Users take this floor off a desk cube to change the cells, which sit on it. Datum: the case's centre at table height; x right, y to the rear, z up, mm.

- Side and rear walls stand on it at z = 2; their outer faces are at x = ±35 and y = 35.
- Front wall: inner face y = -33, with a blind slot 1.2 deep. The slot's lower edge is at z = 1, its height 1.5, its straight length 57.
- Two M2 screws from below at (-19, 14.4) and (7, 14.4), into a bracket that rests on z = 2: shoulders 3 x 1.2, heads 5.5 x 0.6. They must stay in the bracket when the floor comes off.
- Battery block: 58 x 30, 106 g, centred at (2.2, -17.4). It can move 7 to the rear.
- Nothing may stand below z = 0.
- Shock: 20 times the weight.
- Quantity: 20 a year, without moulds.

The screws stay in place, so the floor has to slide off them. Each gets a keyhole: a 3.4 mm slot that leads 6.5 mm forward to a 6 mm hole, which passes the 5.5 mm head. Around the seat a counterbore of 6 x 0.8 mm sinks the head 0.2 mm below the surface. Once seated, the head locks the floor against sliding. A travel below 6 mm would let hole and counterbore run into each other.

The panel is 2 mm acrylic, laser-cut, then milled from below only. At the front a rebate leaves a tongue 0.9 mm thick and 56 mm wide, which reaches 1 mm into the wall's slot. Cut-back corners and a bevel underneath help it in.

The battery block hangs between tongue and screws, 48 mm apart. At 20 g its 21 N bend the floor with about 220 N mm. Over the full 70 mm width that is 5 MPa, well within acrylic's strength.

CAD program (OpenSCAD, mm):

```openscad
// Floor. The front wall carries its tongue, and two screws its rear; their heads lock it by sitting in the counterbores.
// For new cells the screws are backed out three turns and stay in the bracket; the floor slides back and lifts off with the holder on it.

$fn = 96;
eps = 0.01;

WIDTH = 70;
SHEET = 2;                          // set to the sheet as measured
INSIDE = WIDTH - 2 * SHEET;
TAB_LEAD_IN = 0.3;
PANEL_PLAY = 0.5;                   // the floor has half of it at the front wall, and isn't cemented
// ISO 273 medium, for the case screws' 3 mm shoulders
CASE_HOLE = 3.4;
COUNTERBORE = 6;
COUNTERBORE_DEPTH = 0.8;
FLOOR_FRONT = (PANEL_PLAY - INSIDE) / 2;
TONGUE = 56;
TONGUE_T = 0.9;
TONGUE_REACH = 1;                   // the floor's front edge reaches so far into the front wall, which carries the cells there
FLOOR_SLIDE = 6.5;                  // the floor slides back so far, from its screws' counterbores to their keyholes
BOARD_BACK = 7.6;                   // from the rear wall's inner face forward to BOARD_AT, from which the screws are placed
BOARD_AT = [-7, INSIDE / 2 - BOARD_BACK, 31];
LEAD_IN = 0.5;
LUG_X = [-12, 14];
LUG_REACH = 11;
FLOOR_SCREW_AT = [for (x = LUG_X) [BOARD_AT[0] + x, BOARD_AT[1] - LUG_REACH]];
TONGUE_FRONT = -INSIDE / 2 - TONGUE_REACH;

module tongue() {
    polygon([
        [-TONGUE / 2 + LEAD_IN, TONGUE_FRONT],
        [TONGUE / 2 - LEAD_IN, TONGUE_FRONT],
        [TONGUE / 2, TONGUE_FRONT + LEAD_IN],
        [TONGUE / 2, TONGUE_FRONT + SHEET],
        [-TONGUE / 2, TONGUE_FRONT + SHEET],
        [-TONGUE / 2, TONGUE_FRONT + LEAD_IN]
    ]);
}

module keyhole() {
    hull()
        for (y = [0, -FLOOR_SLIDE])
            translate([0, y]) circle(d = CASE_HOLE);
    translate([0, -FLOOR_SLIDE]) circle(d = COUNTERBORE);
}

module flat() {
    difference() {
        union() {
            translate([-WIDTH / 2, FLOOR_FRONT])
                square([WIDTH, WIDTH / 2 - FLOOR_FRONT]);
            tongue();
        }
        for (at = FLOOR_SCREW_AT)
            translate(at) keyhole();
    }
}

// Rebate under the tongue, and its lead-in
module rebate() {
    z = SHEET - TONGUE_T;
    rotate([90, 0, 90])
        linear_extrude(WIDTH, center = true)
            polygon([
                [TONGUE_FRONT - eps, -eps],
                [FLOOR_FRONT, -eps],
                [FLOOR_FRONT, z],
                [TONGUE_FRONT + TAB_LEAD_IN, z],
                [TONGUE_FRONT - eps, z + TAB_LEAD_IN + eps]
            ]);
}

difference() {
    linear_extrude(SHEET) flat();
    rebate();
    for (at = FLOOR_SCREW_AT)
        translate([at[0], at[1], -eps])
            cylinder(d = COUNTERBORE, h = COUNTERBORE_DEPTH + eps);
}
```
